This fixed block of a pneumatic slide is the cylinder for a 16 mm piston and holds two 10 mm guide shafts, 21 mm to each side of the cylinder's axis. Each shaft runs in two flanged bushings (12 mm outside, 12 long, flange 18 × 1), far apart, behind 19 × 3 mm wipers. From the front cap's shoulder, the rear cap's is at 79.7 mm, and air may enter only at 6.3 to 10.8 and 72.9 to 75.9 mm; 18 mm DIN 472 circlips hold the caps' 17.8 × 1.2 mm flanges against 1 MPa and 1.2 kN blows. The station bolts on with M5 screws, below on 57 × 54 mm with two 3 mm dowels midway, or behind on 27 × 22 mm; it allows 35 mm of height. Two M5 flow controls share one side; M5 taper plugs, 4 mm long, shut the two ports on top, and a pressed-in 3 mm ball shuts the air drilling in the rear face. T-slot switches 6.3 mm wide sense a magnet in the piston. Yearly need: 3,000, for dusty rooms.

Three thousand blocks a year justify an extrusion. Its 64 × 31 mm outline includes the switch groove, 5.2 mm at the mouth and 6.5 mm below, so only the ends, bores and holes are machined. 6063-T6 extrudes well, anodises to a hard bore and doesn't screen the magnet.

The cap seats are 18 mm wide, so the caps' O-rings pass the circlip grooves untouched and seal in the 16 mm bore behind a 30 degree lead-in. The guide bores are 12 mm right through, which lines up each pair of bushings, and the flanges stop on the floors of the wiper seats. Between those seats and the circlip grooves 2 mm of metal is left.

The side ports' drillings pass 2.7 mm above a guide bore. The rear port stands 20 mm from the end to clear the rear mounting holes, so a lengthwise drilling joins it to its feed.

CAD program (build123d, mm):

```python
"""Body.

x runs from the front face to the rear, with the front cap's shoulder at x = 3.9; z runs up from the mounting face, and the side ports are at -y.
"""

import math
from build123d import *

BORE = 16
AXIS_Z = 15  # rod and shafts over the mounting face
SHAFT_PITCH = 42
LEAD_IN = 0.5
EDGE_BREAK = 0.3
SEAL_LEAD_ANGLE = 30  # degrees, where a seal enters a bore
DRILL_POINT = 140  # degrees
M5 = 5
M5_DRILL = 4.2
THREAD_MOUTH = 5.4  # countersink of every tapped hole
BODY_L, BODY_W, BODY_H, BODY_R = 87.5, 64, 31, 1.5
SLOT_Y, SLOT_MOUTH, SLOT_DEPTH, SLOT_LIP, SLOT_R = 4, 5.2, 5, 1.7, 0.5
SLOT_W, SLOT_LIP_R = 6.5, 0.15  # undercut for T-slot cylinder switches, 6.1 to 6.3 wide
CAP_SEAT_D = 18  # wider than the cap's O-ring and the piston seals, which pass the circlip groove untouched
CLIP_GROOVE_D, CLIP_GROOVE_W, CLIP_LAND = 19, 1.1, 1.5  # DIN 472 groove for an 18 mm bore, 19 H11 x 1.1 H13
FOOT_X, FOOT_PITCH_X, FOOT_PITCH_Y, FOOT_THREAD, FOOT_DRILL = 13, 57, 54, 8, 9.3  # M5 holes in the underside
FOOT_DOWEL_DEPTH, FOOT_DOWEL_DRILL = 5, 6
REAR_PITCH_Y, REAR_PITCH_Z, REAR_THREAD, REAR_DRILL = 27, 22, 10, 12.5  # M5 holes in the rear face, between the wipers
DOWEL_D, DOWEL_DRILL = 3, 2.8  # H7, for ISO 2338 pins
TOP_PORT_INSET, FRONT_PORT_INSET = 10, 11
REAR_PORT_INSET = 20  # the rear side port keeps clear of the rear mounting holes
TOP_PORT_Y, SIDE_PORT_Z = -7, 25
PORT_THREAD, PORT_DRILL = 5.5, 7.5
GALLERY_D = 2.5  # joins each side port to its top port
SIDE_GALLERY_DEPTH, REAR_GALLERY_DEPTH = BODY_W / 2 + TOP_PORT_Y, REAR_PORT_INSET + 2
FEED_D, FEED_END_Z = 1.6, 16.5  # from the flat floor of each top port down into the cylinder
FRONT_FEED_INSET, REAR_FEED_INSET = 11, 9.1  # inboard of the caps' spigots, and beyond the reach of the piston seals
BALL_SEAT_D = 2.92
BALL_SEAT_DEPTH = 2.8
BUSHING_D = 12
BUSHING_WALL = 1
WIPER_D = 19
WIPER_L, WIPER_SINK = 3, 0.2  # one at each end of both guide bores, pressed down onto the bushing's flange
WIPER_SEAT_DEPTH = BUSHING_WALL + WIPER_L + WIPER_SINK
CLIP_T = 1
CAP_FLANGE = 1.2
CAP_END_PLAY = 0.2
CAP_SEAT_DEPTH = CLIP_LAND + CLIP_T + CAP_END_PLAY + CAP_FLANGE
TOP_PORT_XS = (TOP_PORT_INSET, BODY_L - TOP_PORT_INSET)
FEED_XS = (FRONT_FEED_INSET, BODY_L - REAR_FEED_INSET)
SIDE_PORT_XS = (FRONT_PORT_INSET, BODY_L - REAR_PORT_INSET)
DOWN = (Align.CENTER, Align.CENTER, Align.MAX)


def point_length(d):
    """Length of a drill's point."""
    return d / 2 / math.tan(math.radians(DRILL_POINT / 2))


def drilled(d, depth):
    """A blind hole that ends in the drill's point, at each current location."""
    Cylinder(d / 2, depth, align=DOWN, mode=Mode.SUBTRACT)
    with Locations((0, 0, -depth)):
        Cone(0, d / 2, point_length(d), align=DOWN, mode=Mode.SUBTRACT)


def countersunk(d, width, angle=45):
    """A lead-in on the mouth of a hole, at this angle to its axis, at each current location."""
    Cone(d / 2, d / 2 + width, width / math.tan(math.radians(angle)), align=DOWN, mode=Mode.SUBTRACT)


def threaded(depth):
    """An M5 thread with its countersink, at each current location."""
    Cylinder(M5 / 2, depth, align=DOWN, mode=Mode.SUBTRACT)
    countersunk(M5, (THREAD_MOUTH - M5) / 2)


def tapped(thread_depth, drill_depth):
    """A blind M5 hole at each current location."""
    drilled(M5_DRILL, drill_depth)
    threaded(thread_depth)


def body_profile():
    """The outline of the extrusion, in y and z."""
    with BuildSketch() as profile:
        RectangleRounded(BODY_W, BODY_H, BODY_R, align=(Align.CENTER, Align.MIN))
        with Locations((SLOT_Y, BODY_H - SLOT_DEPTH)):
            Rectangle(SLOT_MOUTH, SLOT_DEPTH, align=(Align.CENTER, Align.MIN), mode=Mode.SUBTRACT)
            Rectangle(SLOT_W, SLOT_DEPTH - SLOT_LIP, align=(Align.CENTER, Align.MIN), mode=Mode.SUBTRACT)
        corners = profile.vertices().filter_by_position(Axis.X, SLOT_Y - SLOT_W, SLOT_Y + SLOT_W)
        fillet(corners.group_by(Axis.Y)[0] + corners.group_by(Axis.Y)[-1], SLOT_R)
        fillet(profile.vertices().filter_by(lambda v: abs(v.Y - BODY_H + SLOT_LIP) < 0.01 and abs(v.X - SLOT_Y) < SLOT_W), SLOT_LIP_R)
    return profile.sketch


front = Plane((0, 0, AXIS_Z), x_dir=(0, 1, 0), z_dir=(-1, 0, 0))
rear = Plane((BODY_L, 0, AXIS_Z), x_dir=(0, 1, 0), z_dir=(1, 0, 0))
side = Plane((0, -BODY_W / 2, SIDE_PORT_Z), x_dir=(1, 0, 0), z_dir=(0, -1, 0))
top = Plane((0, TOP_PORT_Y, BODY_H), x_dir=(1, 0, 0), z_dir=(0, 0, 1))
foot = Plane((FOOT_X + FOOT_PITCH_X / 2, 0, 0), x_dir=(1, 0, 0), z_dir=(0, 0, -1))
with BuildPart() as body:
    extrude(Plane.YZ * body_profile(), amount=BODY_L, dir=(1, 0, 0))
    # Cylinder, with a cap seat and a circlip groove at each end
    with Locations(front):
        Hole(BORE / 2)
    with Locations(front, rear):
        Cylinder(CAP_SEAT_D / 2, CAP_SEAT_DEPTH, align=DOWN, mode=Mode.SUBTRACT)
        countersunk(CAP_SEAT_D, EDGE_BREAK)
        with Locations((0, 0, -CLIP_LAND)):
            Cylinder(CLIP_GROOVE_D / 2, CLIP_GROOVE_W, align=DOWN, mode=Mode.SUBTRACT)
        with Locations((0, 0, -CAP_SEAT_DEPTH)):
            countersunk(BORE, LEAD_IN, SEAL_LEAD_ANGLE)
    # Guide bores, straight through so that both bushings line up; their flanges stop on the floors of the wiper seats
    with Locations(front, rear), GridLocations(SHAFT_PITCH, 0, 2, 1):
        CounterBoreHole(BUSHING_D / 2, WIPER_D / 2, WIPER_SEAT_DEPTH)
        countersunk(WIPER_D, EDGE_BREAK)
        with Locations((0, 0, -WIPER_SEAT_DEPTH)):
            countersunk(BUSHING_D, BUSHING_WALL)
    # Side ports; their galleries pass over the guide bore
    with Locations(side), Locations(*[(x, 0) for x in SIDE_PORT_XS]):
        tapped(PORT_THREAD, PORT_DRILL)
        drilled(GALLERY_D, SIDE_GALLERY_DEPTH)
    # Top ports and the feeds into the cylinder
    with Locations(top), Locations(*[(x, 0) for x in TOP_PORT_XS]):
        Hole(M5_DRILL / 2, PORT_DRILL)
        threaded(PORT_THREAD)
    with Locations(top), Locations(*[(x, 0) for x in FEED_XS]):
        drilled(FEED_D, BODY_H - FEED_END_Z)
    # Rear gallery and the seat of its ball
    with Locations(rear), Locations((TOP_PORT_Y, SIDE_PORT_Z - AXIS_Z)):
        drilled(GALLERY_D, REAR_GALLERY_DEPTH)
        Hole(BALL_SEAT_D / 2, BALL_SEAT_DEPTH)
        countersunk(BALL_SEAT_D, EDGE_BREAK)
    # Mounting holes in the rear face and the underside
    with Locations(rear), GridLocations(REAR_PITCH_Y, REAR_PITCH_Z, 2, 2):
        tapped(REAR_THREAD, REAR_DRILL)
    with Locations(foot), GridLocations(FOOT_PITCH_X, FOOT_PITCH_Y, 2, 2):
        tapped(FOOT_THREAD, FOOT_DRILL)
    with Locations(foot), GridLocations(0, FOOT_PITCH_Y, 1, 2):
        drilled(DOWEL_DRILL, FOOT_DOWEL_DRILL)
        Hole(DOWEL_D / 2, FOOT_DOWEL_DEPTH)
        countersunk(DOWEL_D, EDGE_BREAK)

result = body.part
```
